Please design the window for a navigation light under the arm of a toy quadcopter. Zero is the seat inside the arm, with z upward.

The arm has a round-ended opening, 13.92 × 4.92 mm at the seat, whose sides close in by 1° downward. The arm's outer skin lies about 3 mm below the seat. The window goes in from above.

A 3 mm LED points down into it on the centre line. The LED's flange, 3.8 mm across, rests at z 0.8, and its dome reaches down to z −3.4. The LED will be glued in. Two 2 mm posts of the upper shell end at z 1.05, at (6.3, 1.8) and (−6.3, −1.8), with x along the opening.

The light must show from below and from the side. A child may press on it from below with 20 N. We need 800,000 a year.

Light has to leave sideways as well as down, so the window is a clear cup that stands about 1.7 mm out of the skin. SAN is clear and stiff, and it is injection moulded.

The body is 14 × 5 mm at the seat with the opening's own 1° taper. That gives 0.08 mm of press fit over the whole depth, with no clips. A flange 0.8 mm thick and 0.8 mm wide all round stops it at the seat.

A finger's push first works against the press fit. After 0.25 mm the flange meets the two posts, which then take about 10 N each.

A 3.05 mm bore centres the LED. Pockets on both sides of it keep most walls between 0.8 and 1 mm, since a solid block would sink and cool slowly. Four corners, where the bore and the pockets' round ends leave the long sides, stay about 1.9 mm thick; they set the cooling time and may sink slightly. The lower edge is rounded by 1 mm.

The part in CadQuery (millimetres):

```python
"""Lens. Its seat, the brief's zero, is at z = 61.5 here."""

import cadquery as cq

DRAFT = 1
WALL = 0.8
LENS_L = 14
LENS_W = 5
LENS_BOTTOM = 56.9
LENS_SEAT = 61.5
LENS_POCKET_X, LENS_POCKET_L = 4.2, 3.7
LED_D = 3


def bore(d, mouth, end, lead):
    """A hole of diameter d from its mouth down to its end, with a lead-in at the mouth."""
    return (
        cq.Workplane("XZ")
        .polyline([(0, mouth), (d / 2 + lead, mouth), (d / 2, mouth - lead), (d / 2, end), (0, end)])
        .close()
        .revolve(360, (0, 0, 0), (0, 1, 0))
    )


lens = (
    cq.Workplane("XY", origin=(0, 0, LENS_SEAT))
    .slot2D(LENS_L, LENS_W)
    .extrude(LENS_BOTTOM - LENS_SEAT, taper=DRAFT)
    .faces("<Z")
    .edges()
    .fillet(1)
)
flange = (
    cq.Workplane("XY", origin=(0, 0, LENS_SEAT))
    .slot2D(LENS_L + 2 * WALL, LENS_W + 2 * WALL)
    .extrude(WALL)
)
pockets = (
    cq.Workplane("XY", origin=(0, 0, LENS_SEAT + WALL))
    .pushPoints([(LENS_POCKET_X, 0), (-LENS_POCKET_X, 0)])
    .slot2D(LENS_POCKET_L, LENS_W - 2 * WALL)
    .extrude(LENS_BOTTOM - LENS_SEAT, taper=DRAFT)
)

result = (
    lens.union(flange)
    .cut(pockets)
    .cut(bore(LED_D + 0.05, LENS_SEAT + WALL, LENS_BOTTOM + WALL, 0.2))  # seat of a 3 mm LED
)
```
